We need the arm between a quadcopter's body and its right rear motor. Measure from the hinge axis: x to the motor, y to the tail, z up from the eye's underside.

The eye turns on a 2 mm pin in a gap from z -0.1 to 7.1. The arm opens 28.3° behind square and folds 110° forward. A spring-loaded cam presses down on the eye with 21 N; its wedge lies across the aircraft, 6.2 long and 1.25 high with 50° flanks, and must hold the arm at both stops. The eye's heel, 6 behind the pin, takes the reaction.

Motor: centre (74.9, 2), face z 4, base 16.8, three M1.6 on a 9 circle from below, 1.1 N of thrust. Its plug is 5.8 x 1.4. Three 0.9 leads and two 0.6 lamp leads must be hidden.

A cover closes the underside to z 1.2, with screws at (20.5, 0) and (55, 0). It holds a lamp board, 14 x 5.2, at x 33, top z 2.7. Build 100,000 a year.

No ground load reaches this arm, only 1.1 N of thrust. At the root that is 1.1 x 63 = 69 N mm, around 5 MPa in a thin channel, so I can keep the beam shallow: 8.2 wide, with its top at z 7.6 and chamfered upper edges. It is moulded in PA6-GF30 with 1.0 walls and open below for the leads.

The eye needs more care. The cam pushes down on the 7.6 hub while the heel is held from below. Two ribs tie the hub to the wall on the side away from the leads, and a third runs back to the heel to carry that reaction. The cam's two grooves are in the hub's top face, each 9° past a stop, so that the wedge presses the arm against the stop instead of merely sitting in a notch.

Two small ribs under the roof reach down to 0.05 above the lamp board and keep it in place. A window in the pod's floor, 2.6 x 6.6, passes the motor's plug.

CAD program (FreeCAD, mm):

```python
"""Rear arm right."""

import math
import FreeCAD as App
import Part
from FreeCAD import Vector

WALL = 1.0
DRAFT = 1.0
SLOPE = math.tan(math.radians(DRAFT))
PLAY = 0.2
LEAD_IN = 0.3
NYLON_PILOT_D = 1.2
BOSS_D = 3.2
LONG_SCREW = 5
TIP_ROOM = 0.6
REAR_OPEN = 28.3
FOLD = 110
EYE_R, EYE_H, HUB_D = 6.5, 7, 7.6
HINGE_PLAY = 0.1  # on the pin, and at each face of the eye
PIN_D = 2
HUB_RIBS, HEEL_RIB, HUB_RIB_T = (35, 95), 172, 1.4  # angles from the arm, on the side that the leads leave free; only the rear eyes have a heel
CAM_GAP = 0.5
RIDGE_L, RIDGE_H, RIDGE_TIP, RIDGE_FLANK = 6.2, 1.25, 0.4, 50
RIDGE_RISE = math.tan(math.radians(RIDGE_FLANK))
GROOVE_PAST = 9  # each groove lies this angle beyond its stop, so the cam rests on a flank and presses the arm against the stop
GROOVE_SINK = 0.3  # under the ridge's tip
GROOVE_WIDER = RIDGE_L / 2 * math.sin(math.radians(GROOVE_PAST)) - GROOVE_SINK / RIDGE_RISE
BEAM_HALF, COVER_T = 4.1, 1.2
REAR_MOTOR, REAR_H, REAR_EDGE, REAR_FLARE = (74.9, 2), 7.6, 1.5, 10
REAR_RAMP = 15
REAR_ARM_SCREWS = (20.5, 55)
REAR_SEAT_Z = COVER_T - WALL  # where their heads bear
MOTOR_CLEAR_D = 1.8
POD_R, POD_H, MOTOR_Z = 9.8, 6.5, 4
LEAD_SLOT, LEAD_SKEW = 3.6, 0.9
PLUG_WINDOW = (-7.6, -5, -3.3, 3.3)  # in the pod's floor: the motor's plug, 5.8 x 1.4, drops through it
LAMP_X = 33
LAMP_T = 0.8
LAMP_Z = 1.9
MOTOR_BASE_D = 16.8
MOTOR_BOLT_R, MOTOR_BOLTS = 4.5, (0, 120, 240)  # M1.6 on a 9 circle

ORIGIN, X_AXIS, Z_AXIS = Vector(0, 0, 0), Vector(1, 0, 0), Vector(0, 0, 1)
ON_POD = Vector(REAR_MOTOR[0], REAR_MOTOR[1], 0)


def oblong(x0, x1, y0, y1, r=0):
    x0, x1 = sorted((x0, x1))
    return [(x0, y0, r), (x1, y0, r), (x1, y1, r), (x0, y1, r)]


def around(x, y, width, length, r=0):
    return oblong(x - width / 2, x + width / 2, y - length / 2, y + length / 2, r)


def moved(corners, inset):
    """The outline with its sides moved inward."""
    sides = []
    for a, b in zip(corners, corners[1:] + corners[:1]):
        way = Vector(b[0] - a[0], b[1] - a[1], 0).normalize()
        sides.append((Vector(a[0] - way.y * inset, a[1] + way.x * inset, 0), way))
    out = []
    for (p, u), (q, v), (_, _, r) in zip(sides[-1:] + sides[:-1], sides, corners):
        turn = u.cross(v).z
        point = p + u * ((q - p).cross(v).z / turn)
        out.append((point.x, point.y, r and max(r - inset * math.copysign(1, turn), 0.3)))
    return out


def ring(corners, z):
    """The closed outline at height z, its corners rounded."""
    points, runs = [Vector(x, y, z) for x, y, _ in corners], []
    for before, here, after, (_, _, r) in zip(points[-1:] + points[:-1], points, points[1:] + points[:1], corners):
        u, v = (before - here).normalize(), (after - here).normalize()
        half = u.getAngle(v) / 2
        reach = r / math.tan(half)
        runs.append((here + u * reach, here + (u + v).normalize() * (r / math.sin(half) - r), here + v * reach, r))
    edges = []
    for (start, middle, end, r), following in zip(runs, runs[1:] + runs[:1]):
        if r:
            edges.append(Part.Arc(start, middle, end).toShape())
        edges.append(Part.LineSegment(end, following[0]).toShape())
    return Part.Wire(edges)


def stack(corners, *levels):
    """A straight-sided solid through one outline at several levels, each (z, inset)."""
    return Part.makeLoft([ring(moved(corners, inset), z) for z, inset in levels], True, True)


def drafted(corners, root, tip, slope=SLOPE):
    """A rib, pad or pocket that has this outline at z = tip and widens toward z = root."""
    return stack(corners, (root, -abs(tip - root) * slope), (tip, 0))


def post(x, y, d, root, tip, slope=SLOPE * 0.6):
    """A round boss or cored hole of diameter d at z = tip, widening toward z = root."""
    length = abs(tip - root)
    wide = d / 2 + length * slope
    low, high = (wide, d / 2) if tip > root else (d / 2, wide)
    return Part.makeCone(low, high, length, Vector(x, y, min(root, tip)))


def bore(x, y, d, z0, z1):
    return Part.makeCylinder(d / 2, abs(z1 - z0), Vector(x, y, min(z0, z1)))


def pilot(x, y, d, mouth, end):
    """A blind hole for a screw or a pin, with a lead-in."""
    return bore(x, y, d, mouth, end).fuse(post(x, y, d, mouth, mouth + math.copysign(LEAD_IN, end - mouth), 0.6))


def across_y(profile, y0, y1):
    """A prism along y of a profile in x and z."""
    points = [Vector(x, y0, z) for x, z in profile]
    return Part.Face(Part.makePolygon(points + points[:1])).extrude(Vector(0, y1 - y0, 0))


def across_x(profile, x0, x1):
    """A prism along x of a profile in y and z."""
    points = [Vector(x0, y, z) for y, z in profile]
    return Part.Face(Part.makePolygon(points + points[:1])).extrude(Vector(x1 - x0, 0, 0))


def ridge(length, wider=0):
    """The detent's wedge, along x, standing on z = 0."""
    tip, run = RIDGE_TIP / 2 + wider, RIDGE_H / RIDGE_RISE
    return across_x([(-tip - run, 0), (tip + run, 0), (tip, RIDGE_H), (-tip, RIDGE_H)], -length / 2, length / 2)


def beam_plan():
    x = REAR_MOTOR[0] - 4
    return [(-EYE_R, -EYE_R, 6.3), (1.5, -EYE_R, 6), (REAR_FLARE, -BEAM_HALF, 3), (x, -BEAM_HALF, 0),
            (x, BEAM_HALF, 0), (REAR_FLARE, BEAM_HALF, 3), (1.5, EYE_R, 6), (-EYE_R, EYE_R, 6.3)]


def beam(wall):
    """An arm's beam and eye, or the lead channel that far inside them."""
    height, edge, length = REAR_H, REAR_EDGE, REAR_MOTOR[0]
    knee, rise, pod_end = height - edge - wall * 0.6, height - EYE_H, length - POD_R + 0.6 - wall * 0.4
    root_ramp = across_y([(-30, EYE_H - wall), (wall * 0.4, EYE_H - wall), (wall * 0.4 + 2.3 * rise, EYE_H - wall + 2 * rise), (-30, 20)], -20, 20)
    low = POD_H - 0.2 - wall
    pod_ramp = across_y([(pod_end - 10, low + 8), (pod_end, low), (length + 9, low), (length + 9, 20)], -20, 20)
    body = stack(beam_plan(), (0 if wall else COVER_T, wall), (knee, wall + knee * SLOPE), (height - wall, wall * 0.6 + knee * SLOPE + edge))
    return body.cut(root_ramp.translated(Vector(REAR_RAMP, 0, 0))).cut(pod_ramp)


def lead_ways():
    """Where the leads leave the eye, where they enter the pod, and the window for their plug."""
    eye = drafted([(-3, -2.5, 0), (-3, -0.4, 0), (-9, -1.1, 0), (-9, -8, 0), (-3.4, -8, 0)], 0, EYE_H - WALL)
    half, mouth, skew = LEAD_SLOT / 2, -POD_R - 1.5, -LEAD_SKEW
    pod = drafted([(mouth, skew - half, 0), (-5.5, -half, 0), (-5.5, half, 0), (mouth, skew + half, 0)], 0, POD_H - 0.2 - WALL).translated(ON_POD)
    return eye, pod, drafted(oblong(*PLUG_WINDOW, 0.5), 0, MOTOR_Z + 0.3).translated(ON_POD)


def pod_room():
    return post(0, 0, 2 * (POD_R - WALL), 0, MOTOR_Z - WALL).rotated(ORIGIN, Z_AXIS, 180).translated(ON_POD)


def motor_seat():
    return post(0, 0, MOTOR_BASE_D + PLAY, POD_H + 1, MOTOR_Z).translated(ON_POD)


def detent_grooves():
    """In the hub's face, for the open and the folded arm."""
    face = App.Placement(Vector(0, 0, EYE_H + CAM_GAP - GROOVE_SINK), App.Rotation(X_AXIS, 180))
    groove = ridge(RIDGE_L + 0.5, GROOVE_WIDER)
    return [groove.transformed((App.Placement(ORIGIN, App.Rotation(Z_AXIS, -angle)) * face).toMatrix())
            for angle in (REAR_OPEN + GROOVE_PAST, REAR_OPEN - (FOLD + GROOVE_PAST))]


def make_rear_arm_right():
    boss_z = REAR_SEAT_Z + WALL
    hub = post(0, 0, HUB_D, EYE_H, 0).rotated(ORIGIN, Z_AXIS, 180)

    room = beam(WALL).cut(post(0, 0, 2 * POD_R - 0.2, POD_H + 1, -1).translated(ON_POD))
    room = room.multiFuse([pod_room(), *lead_ways()])
    for x in REAR_ARM_SCREWS:
        room = room.cut(post(x, 0, BOSS_D - 0.2, REAR_H + 1, boss_z, SLOPE * 0.6) if False else post(x, 0, BOSS_D - 0.2 + 0.0, 11.2, boss_z))
    for angle in (*HUB_RIBS, HEEL_RIB):  # tie the hub to the wall
        rib = drafted(oblong(HUB_D / 2 - 0.5, 2 * EYE_R, -HUB_RIB_T / 2, HUB_RIB_T / 2), EYE_H, COVER_T + PLAY)
        room = room.cut(rib.rotated(ORIGIN, Z_AXIS, angle))
    for dx in (-5.5, 5.5):  # ribs on the lamp board
        room = room.cut(drafted(around(LAMP_X + dx, 0, 1, 2.6), REAR_H, LAMP_Z + LAMP_T + 0.05))

    pod = post(0, 0, 2 * POD_R - 0.2, COVER_T, POD_H, SLOPE).rotated(ORIGIN, Z_AXIS, 180).translated(ON_POD)
    piece = beam(0).fuse(pod).cut(room).cut(motor_seat()).fuse(hub)
    for x in REAR_ARM_SCREWS:
        piece = piece.cut(pilot(x, 0, NYLON_PILOT_D, boss_z, REAR_SEAT_Z + LONG_SCREW + TIP_ROOM))
    piece = piece.cut(bore(0, 0, PIN_D + HINGE_PLAY, -1, REAR_H + 1))
    piece = piece.cut(bore(*REAR_MOTOR, 4, -1, REAR_H + 1))
    for angle in MOTOR_BOLTS:
        x = REAR_MOTOR[0] + MOTOR_BOLT_R * math.cos(math.radians(angle))
        y = REAR_MOTOR[1] + MOTOR_BOLT_R * math.sin(math.radians(angle))
        piece = piece.cut(bore(x, y, MOTOR_CLEAR_D, -1, REAR_H + 1))
    for groove in detent_grooves():
        piece = piece.cut(groove)
    return piece.removeSplitter()


result = make_rear_arm_right()
Part.show(result)
```
